Please design the half shell for the mower's battery; two of them close round each pack, so we need 100,000 a year.

Take the middle of the cell row as datum. Ten cells, 18.6 mm across and 65 long, lie side by side along y at 19 mm pitch, axes along x, with 0.3 mm steel strips welded across their ends. They weigh 450 g and must not shift when the mower bumps. A protection board of 20 x 160 x 1.6 lies in the cells' mid-plane, centred at x = 46.5, with 2.5 mm holes at y = ±47.5. Its 4.5 mm lead leaves past one end of the row, over the board's centre line.

The pack stands on four bosses at (±24, ±104), whose tops are 2.5 mm below the mid-plane, and takes 3.9 mm screws from above. It passes a hatch from x = -40.5 to 60.5 and y = ±110.5, and has 13.2 mm below the mid-plane. Lithium cells: think of fire.

Split in the cells' mid-plane, the case can be two copies of one piece, the second turned over about x. One mould then serves the whole pack. PC-ABS V0 is injection moulded, because the case must not feed a cell fire.

The box is 98 x 196 mm and 12.7 deep, with 2 mm walls. Two cradle ribs, 40 mm apart, hold each cell 1.3 mm off the floor. Stops at both cell ends leave 0.43 mm beyond the welded strip (0.3 mm at their root, the rest from 1° of draft), so the strips are not squeezed when the case closes.

The cells must not shift, but the stops alone would let the row slide 0.43 mm either way. Each cell is therefore bedded in neutral-cure silicone on both cradle ribs of the lower half. That bonds some 60 mm² per cell; at 0.5 MPa it holds 30 N, nearly 70 times the cell's weight. The silicone is of the alkoxy type, because the oxime that other neutral ones give off can crack polycarbonate. It has a day to cure before the upper half goes on.

Turning over also settles the board. Each half has two pegs that clamp it, but only one 2.3 mm pin, at +y; the other half's pin lands in the other hole. The lead's notch has to be at both ends for the same reason, so one stays open.

Ears 2.5 mm thick reach out to the bosses. Stacked in pairs, they let one screw close the case and fix it.

The part in build123d (millimetres):

```python
"""Pack shell. Half of the battery's case, open at z = 0; the other half is the same piece turned over.

The origin is the middle of the box; the brief's datum, the middle of the cell row, lies at x = -10."""

import math
from build123d import *

SIDES = (-1, 1)  # left, right
DRAFT = 1.0
CLEAR = 4.3
BOARD_T = 1.6
CELL_D, CELL_L, CELL_PITCH, CELLS = 18.6, 65, 19, 10
PACK = (98, 196)
PACK_HALF = 12.7
CELL_X = -10
PACK_SCREWS = [(x, s * 104) for x in (-34, 14) for s in SIDES]
LINK_T = 0.3
GUARD_X = 36.5
GUARD_HOLE = 47.5


def lean(height, draft=DRAFT):
    return height * math.tan(math.radians(draft))


def polygon(points, radii=()):
    """A face through points in space; radii round its corners."""
    face = Face(Wire.make_polygon(points))
    for point, r in zip(points, radii):
        if r:
            face = face.fillet_2d(r, [min(face.vertices(), key=lambda v: (Vector(v) - Vector(point)).length)])
    return face


def outline(points, r, z, grow=0.0):
    """A convex plan with corners of radius r, at height z, grown all round."""
    way = math.copysign(1, sum(a[0] * b[1] - a[1] * b[0] for a, b in zip(points, points[1:] + points[:1])))
    corners = []
    for a, b, c in zip(points[-1:] + points[:-1], points, points[1:] + points[:1]):
        m, n = (Vector(q[1] - p[1], p[0] - q[0]).normalized() * way for p, q in ((a, b), (b, c)))
        corners.append(Vector(*b, z) + (m + n) * (grow / (1 + m.dot(n))))
    return polygon(corners, [r + grow] * len(points) if r else ())


def box_plan(x0, x1, y0, y1):
    return [(x0, y0), (x1, y0), (x1, y1), (x0, y1)]


def centred(w, length):
    return box_plan(-w / 2, w / 2, -length / 2, length / 2)


def pad(points, root, tip, r=0.0, grow=0.0, draft=DRAFT, edge=0.0):
    """A drafted prism that has this plan at its root and narrows to its tip, whose edge may be rounded."""
    solid = Solid.make_loft([outline(points, r, root, grow).outer_wire(), outline(points, r, tip, grow - lean(abs(tip - root), draft)).outer_wire()], ruled=True)
    return solid.fillet(edge, [e for e in solid.edges() if abs(e.center().Z - tip) < 1e-3]) if edge else solid


def rod(d, z0, z1, at=(0, 0)):
    return Solid.make_cylinder(d / 2, abs(z1 - z0), Plane((*at, min(z0, z1))))


def peg(d, root, tip, at=(0, 0), draft=DRAFT / 2 + 0.1):
    """A drafted boss or core pin, d across at its tip."""
    return Solid.make_cone(d / 2 + lean(abs(tip - root), draft), d / 2, abs(tip - root), Plane((*at, root), z_dir=(0, 0, tip - root)))


PACK_EAR = 2.5


def cell_y(k):
    return (k - (CELLS - 1) / 2) * CELL_PITCH


w, length = PACK
floor, ends = 2 - PACK_HALF, [CELL_X + s * (CELL_L / 2 + LINK_T + 0.3) for s in SIDES]
with BuildPart() as shell:
    add([pad(centred(w, length), 0, -PACK_HALF, 4, edge=2.5), *[pad(box_plan(x - 6, x + 6, -109.5, 109.5), 0, -PACK_EAR, 4) for x in {x for x, _ in PACK_SCREWS}]])
    add(pad(centred(w, length), 0, floor, 4, -2), mode=Mode.SUBTRACT)
    add([pad(box_plan(x - 0.9, x + 0.9, -92, 92), floor - 1, -5.5) for x in (CELL_X - 20, CELL_X + 20)])  # cradles; in the lower half the cells are bedded on them in silicone
    add([Solid.make_cylinder(CELL_D / 2 + 0.1, 50, Plane((CELL_X - 25, cell_y(k), 0), z_dir=(1, 0, 0))) for k in range(CELLS)], mode=Mode.SUBTRACT)
    add([pad(box_plan(*sorted((x, x + s * 1.6)), cell_y(k) - 3, cell_y(k) + 3), floor - 1, -1.5) for x, s in zip(ends, SIDES) for k in range(CELLS)])  # end stops
    add([peg(3.9, floor - 1, -BOARD_T / 2, (GUARD_X, s * GUARD_HOLE)) for s in SIDES] + [rod(2.3, -1, BOARD_T / 2 - 0.1, (GUARD_X, GUARD_HOLE))])
    add([rod(CLEAR, -PACK_EAR, 0, at) for at in PACK_SCREWS], mode=Mode.SUBTRACT)
    add(pad(box_plan(GUARD_X - 3.5, GUARD_X + 3.5, -length, length), 0, -3.2, draft=10) - pad(centred(w + 20, length - 20), -5, 1), mode=Mode.SUBTRACT)  # for the lead

result = shell.part
```
